- **Job:** closes the space under the front of a carved hall chest and stiffens the front edge of its floor board.
- **Datum:** the closed door's front face, and the ground.
- **Feet:** one at each end, with inner faces 628 mm apart. They reach 105 mm forward of the datum.
- **Floor board:** 18 mm thick, top 98 mm above ground, front edge 1 mm behind the datum.
- **Hinge:** a 4 mm knuckle runs along the front, centred 1 mm forward of the datum and 100 mm up. It must turn freely.
- **Door:** folds down over this part. Its face stays at least 101 mm above ground.
- **Load:** about 70 N down on the floor's front edge from the door and its shoes, plus kicks.
- **Surroundings:** wet mops and grit; uneven ground calls for at least 5 mm of clearance.
- **Quantity:** 300 a year.

This piece is kicked, mopped and looked at, so it is solid oak, routed from one plank 628 mm long. The section is 43 mm deep and 88 mm high.

Its top lies 97 mm above ground, which leaves 1 mm under the hinge knuckle. The rear face still meets the floor's edge over 17 mm of height for glue. Two 8 mm dowels in each end locate it between the feet.

The front steps forward towards the ground in a moulding that a cutter can reach everywhere from the front. Below 40 mm the back is rebated and leaves an apron 20 mm thick. The scallops are then cut through 20 mm, not the full depth. Their roots and lobes are rounded to suit a router cutter. The lowest lobes stay 9 mm off the ground, clear of uneven boards.

The model, in FreeCAD:

```python
"""Plinth."""

import math

import FreeCAD as App
import Part
from FreeCAD import Vector

HANDS = 1, -1
DOWEL = (8, 35)
DOWEL_DEPTH = 18
BASE_H = 98
FOOT_X = 314
PLINTH_FRONT, PLINTH_BACK, PLINTH_LOW, PLINTH_TOP = -42, 1, 9, BASE_H - 1
APRON_BACK, APRON_TOP = -22, 40  # rebate behind the scallops
PLINTH_PROFILE = [(PLINTH_BACK, PLINTH_TOP, 0), (-3, PLINTH_TOP, 0), (-15, 84, 1), (-11, 79, 2), (-20, 76, 2), (-16, 68, 2),
                  (-25, 65, 2), (-23, 54, 10), (PLINTH_FRONT, 42, 18), (PLINTH_FRONT, PLINTH_LOW, 0),
                  (APRON_BACK, PLINTH_LOW, 0), (APRON_BACK, APRON_TOP, 0), (PLINTH_BACK, APRON_TOP, 0)]
SCALLOP_START, SCALLOP_PITCH, SCALLOP_COUNT, CENTRE_LOBE = 20, 92, 3, (11, PLINTH_LOW, 20)
SCALLOP = [(0, 20, 3), (11, PLINTH_LOW, 16), (38, PLINTH_LOW, 30), (63, 31, 13), (76, 11, 7), (86, 11, 7)]
PLINTH_DOWELS = [(-8, 72), (-11, 52)]


def rounded(corners):
    """A face through corners (point, radius)."""
    bends = []
    for i, (point, radius) in enumerate(corners):
        if not radius:
            bends.append((point, None, point))
            continue
        back = (corners[i - 1][0] - point).normalize()
        ahead = (corners[(i + 1) % len(corners)][0] - point).normalize()
        half_angle = back.getAngle(ahead) / 2
        setback = radius / math.tan(half_angle)
        middle = (back + ahead).normalize() * (radius / math.sin(half_angle) - radius)
        bends.append((point + back * setback, point + middle, point + ahead * setback))

    edges = []
    for i, (start, middle, end) in enumerate(bends):
        edges.append(Part.LineSegment(bends[i - 1][2], start).toShape())
        if middle is not None:
            edges.append(Part.Arc(start, middle, end).toShape())
    return Part.Face(Part.Wire(edges))


def plinth_outline():
    half = [CENTRE_LOBE] + [(SCALLOP_START + k * SCALLOP_PITCH + x, z, r) for k in range(SCALLOP_COUNT + 1) for x, z, r in SCALLOP]
    half = [corner for corner in half if corner[0] < FOOT_X] + [(FOOT_X, PLINTH_LOW, 0), (FOOT_X, PLINTH_TOP, 0)]
    corners = half + [(-x, z, r) for x, z, r in reversed(half)]
    return rounded([(Vector(x, -BASE_H, z), r) for x, z, r in corners])


outline = plinth_outline().extrude(Vector(0, 2 * BASE_H, 0))
profile = rounded([(Vector(-FOOT_X, y, z), r) for y, z, r in PLINTH_PROFILE])
plinth = profile.extrude(Vector(2 * FOOT_X, 0, 0)).common(outline)
for hand in HANDS:
    for y, z in PLINTH_DOWELS:
        dowel = Part.makeCylinder(DOWEL[0] / 2, DOWEL_DEPTH, Vector(hand * FOOT_X, y, z), Vector(-hand, 0, 0))
        plinth = plinth.cut(dowel)

result = plinth
Part.show(result)
```
